The propeller shaft of a bait boat passes from the lake into the hull through this tube. Distances run forward from the tube's aft end. A 12.1 mm hole through the plastic skeg holds it from 65 to 157; the hull's dry inside begins there. The shaft is 3.98 mm and turns at 2,650 rpm. At the wet end it runs in a plain bush of 8 mm outside diameter and 12 long, with a 10 mm flange. At the dry end it runs in a 4 x 9 x 4 ball bearing, behind a 4 x 8 x 3 lip seal. The tube is packed with grease and lies in fresh water. 30 a year.

All the seats must share one axis, so I turn the tube from brass, which machines cleanly and stands fresh water; nickel plating protects the outside.

It is 12 mm across, to bond into the skeg with 0.05 mm all round for glue, and 178 long. That brings the dry end 21 mm past the skeg, where seal and bearing can be reached.

The aft end is bored 8 mm for 12.5, half a millimetre deeper than the bush. The forward end has an 8.99 seat, 4 deep, which presses on the bearing's ring, and behind it an 8 mm seat 3.5 deep for the seal. The step between them is the bearing's shoulder. A square inner edge there could shave the seal's rubber skin, which is sold slightly over 8 mm, as the seal is pushed in. So that edge has a lead-in from 8.3 mm down to 8 over the first 0.5 mm; the seal keeps its full 3 mm of seat, and the bearing 0.35 mm of shoulder all round. Beside the bearing 1.5 mm of wall remains.

Between the ends the bore is 7 mm, which leaves 1.5 mm of grease all round the shaft.

The part in build123d (millimetres):

```python
"""Stern tube."""

from build123d import *

edge_break = 0.3
tube_l = 178
tube_d = 12
tube_bore = 7
stern_bush_d = 8
stern_bush_l = 12
bearing_w = 4
lip_d = 8
lip_room = 3.5
lip_mouth, lip_lead = 8.3, 0.5  # lead-in for the seal's rubber skin
bearing_seat = 8.99


def turned(*outline):
    """A round piece from its half section: (diameter, z) points."""
    with BuildPart() as part:
        with BuildSketch(Plane.XZ):
            Polygon(*[(d / 2, z) for d, z in outline], align=None)
        revolve(axis=Axis.Z)
    return part.part


def stern_tube_outline():
    c, aft, seat, fore = edge_break, stern_bush_l + 0.5, tube_l - bearing_w, tube_l - bearing_w - lip_room
    return [(tube_d - 2 * c, 0), (tube_d, c), (tube_d, tube_l - c), (tube_d - 2 * c, tube_l), (bearing_seat + 2 * c, tube_l), (bearing_seat, tube_l - c), (bearing_seat, seat),
            (lip_mouth, seat), (lip_d, seat - lip_lead), (lip_d, fore), (tube_bore, fore), (tube_bore, aft), (stern_bush_d, aft), (stern_bush_d, c), (stern_bush_d + 2 * c, 0)]


result = turned(*stern_tube_outline())
```
